- Film leaves a wrapping machine's carriage past an idler roller in its door. The guard fills the gap between the door's free edge and that idler, so that no finger reaches the driven rollers behind.
- Datum: the edge of the door's inward lip, at the lower flange's inner face.
- Idler: 38 mm across, upright, its axis 111 mm inward from the datum and 42 mm toward the hinge.
- Door: 2 mm sheet steel. Its two flanges face each other 544 mm apart and reach in as far as the idler.
- Film runs round the idler's far side, then away past the guard's outer face, and must not be touched. The opening left between guard and idler may be 5 mm at most.
- Load: a hand leaning on it.
- 300 a year, painted with the door.

From the lip's edge to the idler's axis is 118.7 mm. Taking off the roller's 19 mm radius and a gap of 4 mm leaves a strip 95.7 mm wide. I point it straight at the axis, so its edge stands square to the roller and the slot is narrowest exactly there. No film passes through it; four millimetres keeps the guard off the turning roller and a fingertip out.

It is a flat rectangle, 544 mm high, so it fits between the flanges and is welded to them and to the lip. Held on three sides, 2 mm DC01 is stiff enough for a leaning hand, and it welds well to a door of the same thickness. Laser cutting alone makes it. Screws would need folded edges, and their heads could catch the film.

CAD program (CadQuery, mm):

```python
"""Exit guard. It stands between the door's flanges, from its lip to its last idler.

x runs from the lip's edge toward the idler's axis. y runs up from the floor, so the lower flange's inner face lies at y = 68.
"""

import cadquery as cq
from math import dist

CAR_REAR = -370
NIP_GAP = 4
NIP_GUARD_T = 2
IDLER_D = 38
IDLER_L = 536
IDLER_LOW = 72
SHORT_PIN = 4
DOOR_IDLERS = [(-320, 66), (-235, -10), (-245, -156)]
GATE_Y = (-200, 106)
GATE_T = 2
GATE_EDGE = (CAR_REAR + 14, GATE_Y[0] + GATE_T)  # the end of the lip along the door's free side

GATE_Z = (IDLER_LOW - SHORT_PIN - GATE_T, IDLER_LOW + IDLER_L + SHORT_PIN + GATE_T)

width = dist(GATE_EDGE, DOOR_IDLERS[2]) - IDLER_D / 2 - NIP_GAP
height = GATE_Z[1] - GATE_Z[0] - 2 * GATE_T

result = cq.Workplane("XY", origin=(0, GATE_Z[0] + GATE_T, 0)).box(width, height, NIP_GUARD_T, centered=False)
```
